- Covers the electronics on top of a spraying drone's body and keeps out spray, dust and wash water.
- Datum: centre of the body's flat top face, z up, nose toward -y. The body's edge runs through (171, ±38), (137, ±64), (118, ±129) and (53, ±167), mirrored in x.
- A foam strip 4 mm wide and 1.5 mm thick lies 0.4 mm inside that edge and should be squeezed to 1 mm.
- Six M3 inserts stand on a 160 mm radius, every 60° from +x, with their tops at z = 5. Each is 4.1 mm across and lies flush in a plastic boss, 8.2 mm across at its top.
- Tallest equipment: two satellite aerials, 35 mm square, to z = 27 at (0, -113) and z = 24 at (0, 116), and a controller, 48 x 73 mm, to z = 25 in the centre. Both aerials must see the sky through the cover.
- The body is glass-filled nylon, which shrinks and swells differently.
- Full sun, crop chemicals; 3,000 a year.

The aerials rule out metal and carbon, and the sun rules out plain ABS, so I mould the cover in ASA with a 2.2 mm wall. Its rim stops 1 mm above the body, which squeezes the foam by a third.

Outer sides lean 10° at the rim and 22° at the steps, so it leaves a plain two-part mould without slides. The crown rises well over the controller and leaves room for leads. The shell's inside corners are rounded 1.1 mm. The roots of the six screw wells, where they meet the shell, are still sharp and must get a 0.5 mm radius before the mould is cut.

The wall sits on the six bosses and touches their inserts only at the sides of the screw holes. Each screw head drops into a 6.8 mm well. The holes are radial slots, 4.4 x 3.6 mm, so an M3 shank has 0.7 mm either way along the radius; its 5.5 mm head has 0.65 mm in the well, which sets the limit. That takes up 0.4 % of unlike shrinkage at 160 mm. These holes lie inside the foam, the wells hold water over them, and a head at the end of its travel leaves 0.1 mm of the slot open. So each boss gets a 1 mm bead of non-setting butyl sealant round its insert before the cover goes on, and a fresh one each time the cover has been off. The screw squeezes the bead to a film between boss and wall. At the end of the travel the slot reaches 2.2 + 0.65 = 2.85 mm from the insert's centre and the boss 4.1 mm, so at least 1.25 mm of sealed face is left round it, and water gets no further than the insert's blind hole. The gate is on a small upright land, 12 x 1.4 mm, on the rim's outer side at the tail. The land runs down to the rim's lower edge, so the gate must be cut flush without nicking that edge; the foam begins 0.4 mm further in.

The part in CadQuery (millimetres):

```python
"""Canopy. z = 0 lies 27 mm below the brief's datum, so the body's top face is at z = 27."""

import math
import cadquery as cq

ARMS = (0, 60, 120, 180, 240, 300)
DRAFT = 1
BODY_R, BODY_FACE, BODY_WAIST = 171, 38, (137, 64)
CANOPY_WALL = 2.2
CANOPY_FOOT, CANOPY_LEAN, CANOPY_STEP_LEAN = 28, 10, 22
CANOPY_WINGS = [(-176, 31, 181, 22), (-88, 44, 181, 37), (0, 49, 181, 40), (88, 48, 181, 37), (176, 37, 181, 22)]
CANOPY_SPINE = [(-176, 35, 50, 33), (-88, 77, 58, 71), (0, 89, 63, 82), (88, 79, 61, 73), (176, 45, 50, 43)]
CANOPY_FRONT = [(-176, 31, 135, 25), (-88, 71, 135, 41), (30, 87, 135, 43)]
CANOPY_REAR = [(-50, 73, 135, 44), (44, 74, 135, 46), (110, 62, 135, 36), (176, 41, 135, 25)]
CANOPY_FRONT_PLAN, CANOPY_REAR_PLAN = [(-190, 115), (-23, 126), (44, 41)], [(-32, 131), (42, 126), (58, 109), (190, 58)]  # y and x on the foot's level
CANOPY_SCREW_R, CANOPY_SEAT = 160, 32
CANOPY_WELL_D = 6.8
CANOPY_GATE = (12, 1.4)
CANOPY_SLOT = (4.4, 3.6)  # radial, for the unlike shrinkage of canopy and body; butyl on the bosses seals them


def sin(degrees):
    return math.sin(math.radians(degrees))


def cos(degrees):
    return math.cos(math.radians(degrees))


def tan(degrees):
    return math.tan(math.radians(degrees))


def polar(r, angle, across=0):
    """The point r along the line at that angle, and across to the left of it."""
    return r * cos(angle) - across * sin(angle), r * sin(angle) + across * cos(angle)


def both_sides(half):
    """A whole outline from its half on the +y side."""
    return list(half) + [(x, -y) for x, y in reversed(half) if y]


def ring_of(points):
    return zip(points, points[1:] + points[:1])


def anticlockwise(points):
    points = list(points)
    return points if sum(a[0] * b[1] - a[1] * b[0] for a, b in ring_of(points)) > 0 else points[::-1]


def inset(points, by):
    """The outline with every side moved inward."""
    points = anticlockwise(points)
    normals = [cq.Vector(a[1] - b[1], b[0] - a[0], 0).normalized() for a, b in ring_of(points)]
    moves = [(m + n) * (by / (1 + m.dot(n))) for m, n in zip(normals[-1:] + normals, normals)]
    return [(x + move.x, y + move.y) for (x, y), move in zip(points, moves)]


def drafted(points, start, end, draft):
    """An outline extruded from start to end, narrowing by the draft; its faces are true planes."""
    points = anticlockwise(points)
    first = [(x, y, start) for x, y in points]
    last = [(x, y, end) for x, y in inset(points, (end - start) * tan(draft))]
    sides = [[a, b, c, d] for (a, b), (d, c) in zip(ring_of(first), ring_of(last))]
    faces = [cq.Face.makeFromWires(cq.Wire.makePolygon(corners, close=True)) for corners in [first, last] + sides]
    return cq.Workplane(obj=cq.Solid.makeSolid(cq.Shell.makeShell(faces)))


def wells(places, z, d, depth, draft):
    """Round tools standing on the level z, widening upward by the draft."""
    cone = cq.Solid.makeCone(d / 2, d / 2 + depth * tan(draft), depth)
    return cq.Workplane("XY", origin=(0, 0, z)).pushPoints(places).eachpoint(lambda place: cone.moved(place))


def ridges(body, angle):
    """The edges over which the surface turns outward by more than the angle."""
    found = []
    for edge in body.Edges():
        if edge.Length() > 0.01:
            middle = edge.positionAt(0.5)
            faces = edge.ancestors(body, "Face").Faces()
            m, n = faces[0].normalAt(middle), faces[-1].normalAt(middle)
            # beside a ridge this point is in the open, in a corner it is in the material
            if math.degrees(m.getAngle(n)) > angle and not body.isInside(middle + (m - n) * 0.05):
                found.append(edge)
    return found


BODY_OUTLINE = both_sides([(BODY_R, BODY_FACE), BODY_WAIST, polar(BODY_R, 60, -BODY_FACE), polar(BODY_R, 60, BODY_FACE),
                           polar(BODY_R, 120, -BODY_FACE), polar(BODY_R, 120, BODY_FACE), (-BODY_WAIST[0], BODY_WAIST[1]), (-BODY_R, BODY_FACE)])
NOSE = polar(BODY_R, 60, BODY_FACE)[1]


def canopy_section(row, wall):
    y, crown, x, z = row
    sink = wall * (math.hypot(1, y / CANOPY_SPINE[-1][0] / 2) - 1)
    p = [(u, v - sink) for v, u in inset(both_sides([(crown, 0), (z, x), (0, x + z * tan(CANOPY_STEP_LEAN))]), wall)]
    return (
        cq.Workplane("XZ", origin=(0, y, 0))
        .moveTo(*p[1])
        .lineTo(*p[2])
        .lineTo(*p[3])
        .lineTo(*p[4])
        .threePointArc(p[0], p[1])
        .wire()
        .val()
    )


def canopy_loft(rows, wall):
    return cq.Workplane(obj=cq.Solid.makeLoft([canopy_section(row, wall) for row in rows]))


def canopy_form(wall=0):
    """The canopy as a solid, or with a wall the room under it."""
    form = canopy_loft(CANOPY_WINGS, wall).union(canopy_loft(CANOPY_SPINE, wall))
    for rows, plan in ((CANOPY_FRONT, CANOPY_FRONT_PLAN), (CANOPY_REAR, CANOPY_REAR_PLAN)):
        foot = inset([(x, y) for y, x in both_sides(plan)], wall / cos(CANOPY_STEP_LEAN))
        shoulder = canopy_loft(rows, wall).intersect(drafted(foot, CANOPY_FOOT, 90, CANOPY_STEP_LEAN), clean=True)
        form = form.union(shoulder)
    foot = inset(BODY_OUTLINE, wall * (1 - tan(CANOPY_LEAN)))
    return form.intersect(drafted(foot, CANOPY_FOOT - wall, 100, CANOPY_LEAN), clean=True)


screws = [polar(CANOPY_SCREW_R, a) for a in ARMS]
gate_w, gate_h = CANOPY_GATE

room = canopy_form(CANOPY_WALL)
room = room.newObject([edge for edge in ridges(room.val(), 20) if edge.positionAt(0.5).z > CANOPY_FOOT]).fillet(CANOPY_WALL / 2)
room = room.cut(wells(screws, CANOPY_SEAT, CANOPY_WELL_D + 3, 30, DRAFT))

gate = (
    cq.Workplane("XY", origin=(0, NOSE - CANOPY_WALL / 2, CANOPY_FOOT))
    .box(gate_w, CANOPY_WALL / 2, gate_h, centered=(True, False, False))
)
slots = (
    cq.Workplane("XY", origin=(0, 0, CANOPY_SEAT))
    .polarArray(CANOPY_SCREW_R, 0, 360, len(ARMS))
    .slot2D(*CANOPY_SLOT)
    .extrude(CANOPY_WALL)
)
canopy = (
    canopy_form()
    .cut(room)
    .union(gate)
    .cut(wells(screws, CANOPY_SEAT + CANOPY_WALL, CANOPY_WELL_D, 30, DRAFT))
    .cut(slots)
)

result = canopy
```
